Seven of these hang a key board behind the front of an instrument cover: 2800 a year.

The cover is ABS, formed from sheet, so its thickness varies. The datum is therefore the floor of a recess routed into its front. At each place a 7 mm hole goes through, counterbored 9 mm across and 1 mm deep from that floor. A film lies on the floor afterwards, so nothing may stand proud of it.

The board's front must lie 14.3 mm behind the floor, whatever the wall measures. It is 1.6 mm thick, with 3.2 mm holes, and is held from behind by 2.9 x 9.5 mm tapping screws. A hard thumb on a key pushes the board inward with 50 N, which one boss may have to take alone.

Since the wall's thickness varies, the boss must take its position from the recess and not from the wall's back. It goes in from the front: a head 8.8 mm across and 1 mm thick sits on the counterbore's step, flush with the recess floor. The overall length of 14.3 mm then sets the board directly.

A thumb's push pulls the boss inward, onto that step. 50 N on some 22 mm² is 2.3 MPa, so the cement only has to keep the boss from turning and falling out.

The shank is 6.9 mm, which leaves a thin film of cement in the 7 mm hole. ABS cements well to an ABS cover. A blind 2.3 mm pilot, 10 mm deep, takes the 7.9 mm of screw that passes the board, and leaves the front closed.

Turned from rod and parted off, it needs no tool.

CAD program (FreeCAD, mm):

```python
"""Key boss. z = 0 bears the key board; the head lies flush in the recess."""

import FreeCAD as App
import Part
from FreeCAD import Vector

OVERLAY_T = 0.5
KEY_H = 3.8
KEYMAT_T = 1.5
TACT_H = 9.5
BOSS_PILOT = 2.3
KEY_BOSS_D, KEY_BOSS_HEAD, KEY_BOSS_PLAY, KEY_BOSS_PILOT = 7, (9, 1), 0.1, 10  # the key board hangs on the routed recess, so the formed wall's thickness doesn't reach the keys
KEY_BOSS_L = KEY_H - OVERLAY_T + KEYMAT_T + TACT_H

r, head, under = (KEY_BOSS_D - KEY_BOSS_PLAY) / 2, KEY_BOSS_HEAD[0] / 2 - KEY_BOSS_PLAY, KEY_BOSS_L - KEY_BOSS_HEAD[1]
boss = Part.makeCone(r - 0.4, r, 0.4)
boss = boss.multiFuse([
    Part.makeCylinder(r, under - 0.4, Vector(0, 0, 0.4)),
    Part.makeCylinder(head, KEY_BOSS_HEAD[1], Vector(0, 0, under)),
]).removeSplitter()
boss = boss.cut(Part.makeCylinder(BOSS_PILOT / 2, KEY_BOSS_PILOT))

result = boss
Part.show(result)
```
